Payload carriers slide under a drone on round 12 mm rails, and this fitting hangs a rail from a plate with the rail's axis 24 mm from the plate's face. Two M3 screws, 10 mm apart across the rail, come 8.1 mm out of the plate; a second plate lies 24 mm beyond the axis and a battery housing 13 mm to one side, so the rail must be locked from the other. A rail has to slide through four of these in line before it is locked. They stand in pairs, one on each plate, 7.5 mm from centre to centre along the rail. Four share a 4 kg carrier, which a hard landing makes ten times heavier, about 100 N each. Yearly need: 960.

The rail must first slide and then be held, so the fitting is a split ring on a foot. Its bore is 12.1 mm, with 0.5 mm countersinks at both mouths to catch a rail that arrives slightly off line.

A 1.6 mm slit opens the ring on the side away from the plate. One M3 x 16 screw closes it, 10.5 mm from the axis. The half under its head has a clearance hole, the far half a thread. The screw goes in from the open side and ends 2 mm inside the 18 mm width, so nothing sticks out toward the battery.

The tip ends 15 mm from the axis, which leaves 9 mm to the second plate. On the battery's side 4 mm remains.

The foot has two M3 threads, 9 mm deep for screws that enter 8.1 mm. Their drilled ends stop more than 7 mm short of the bore.

The shape is one profile, milled from 6061 flat bar, 7 mm thick, which leaves 0.5 mm between the two clamps of a pair. Slitting, drilling and tapping follow.

The model, in CadQuery:

```python
"""Rail clamp. The rail's axis is x, the plate's face lies at z = 24, and the battery is toward -y. Four hang from the drone's plate; four, turned over, carry the second plate. Each is lined up on a gauge rod as it is screwed on."""

import cadquery as cq

PITCH = {2: 0.4, 2.5: 0.45, 3: 0.5, 4: 0.7, 5: 0.8}
CLEAR = {2: 2.4, 2.5: 2.9, 3: 3.4, 4: 4.5, 5: 5.5}
RAIL_D = 12
HANGER_W, HANGER_H, HANGER_TIP, HANGER_T, HANGER_SLIT, HANGER_HOLES, HANGER_PINCH = 18, 24, 15, 7, 1.6, 10, 10.5
HANGER_THREAD = 9
HANGER_BORE, HANGER_LEAD = RAIL_D + 0.1, 0.5


def tapped(body, face, points, d, depth):
    """Blind threads, drilled four pitches deeper."""
    for diameter, deep in ((d, depth), (d - PITCH[d], depth + 4 * PITCH[d])):
        body = body.faces(face).workplane(origin=(0, 0, 0)).pushPoints(points).hole(diameter, deep)
    return body


slit = (
    cq.Workplane("XY", origin=(0, 0, -HANGER_TIP))
    .box(HANGER_T, HANGER_SLIT, HANGER_TIP, centered=(True, True, False))
)

clamp = (
    cq.Workplane("XY", origin=(0, 0, (HANGER_H - HANGER_TIP) / 2))
    .box(HANGER_T, HANGER_W, HANGER_H + HANGER_TIP)
    .edges("|X").chamfer(1)
    .cut(slit)
)

for side in (">X", "<X"):
    clamp = (
        clamp.faces(side).workplane(origin=(0, 0, 0))
        .cskHole(HANGER_BORE, HANGER_BORE + 2 * HANGER_LEAD, 90)
    )

clamp = tapped(clamp, ">Z", [(0, HANGER_HOLES / 2), (0, -HANGER_HOLES / 2)], 3, HANGER_THREAD)

clamp = (
    clamp
    .faces(">Y").workplane(origin=(0, 0, -HANGER_PINCH)).hole(3)
    .faces(">Y").workplane(origin=(0, 0, -HANGER_PINCH)).hole(CLEAR[3], HANGER_W / 2)
)

result = clamp
```
